A press gripper needs a rear foot that lies across it and carries a base plate 144 mm wide. Two screw bosses are welded into the foot from below, 80 mm apart and centred on its length. Their spigots are 16.9 mm in diameter and reach 16 mm up from the foot's underside; their flanges are 20 mm across and need a flat face to bear on. The plate's underside must lie 25 mm above those flanges. Handling puts about 200 N up or down on the foot between the bosses. It works in oil mist, and 24 are needed a year.

The foot has to fill 25 mm of height, so I take 25 mm square steel tube with a 2 mm wall and saw it to 144 mm, the width of the plate. No face needs machining for height.

The tube's corners are rounded by 2.5 mm, which leaves a flat 20 mm wide: just enough for the boss flanges. Two 17 mm holes in the underside take the spigots with 0.1 mm of play. The 21 mm of height inside leaves room above them.

Strength doesn't decide the wall. Even with 200 N at the middle of the 80 mm span, the moment is 4 N m, and the plain section sees about 3 MPa. Mild steel S235 welds readily to bosses and plate.

The part in FreeCAD (millimetres):

```python
"""Rear foot tube."""

import FreeCAD as App
import Part
from FreeCAD import Vector

TUBE, TUBE_WALL, TUBE_R = 25, 2, 2.5
REAR_BOSS_PITCH = 80
BOSS_HOLE = 17
PLATE_WIDE = 144
length = PLATE_WIDE
boss_pitch = REAR_BOSS_PITCH


def rounded_bar(size, radius):
    """Square bar along Y, centred on the tube's axis, with rounded long edges."""
    bar = Part.makeBox(size, length, size, Vector(-size / 2, -length / 2, (TUBE - size) / 2))
    long_edges = [e for e in bar.Edges if e.BoundBox.YLength > length / 2]
    return bar.makeFillet(radius, long_edges)


tube = rounded_bar(TUBE, TUBE_R).cut(rounded_bar(TUBE - 2 * TUBE_WALL, TUBE_R - TUBE_WALL))

# boss holes, through the bottom wall only
if boss_pitch:
    for y in (-boss_pitch / 2, boss_pitch / 2):
        tube = tube.cut(Part.makeCylinder(BOSS_HOLE / 2, 2 * TUBE_WALL, Vector(0, y, -TUBE_WALL / 2)))

result = tube
Part.show(result)
```
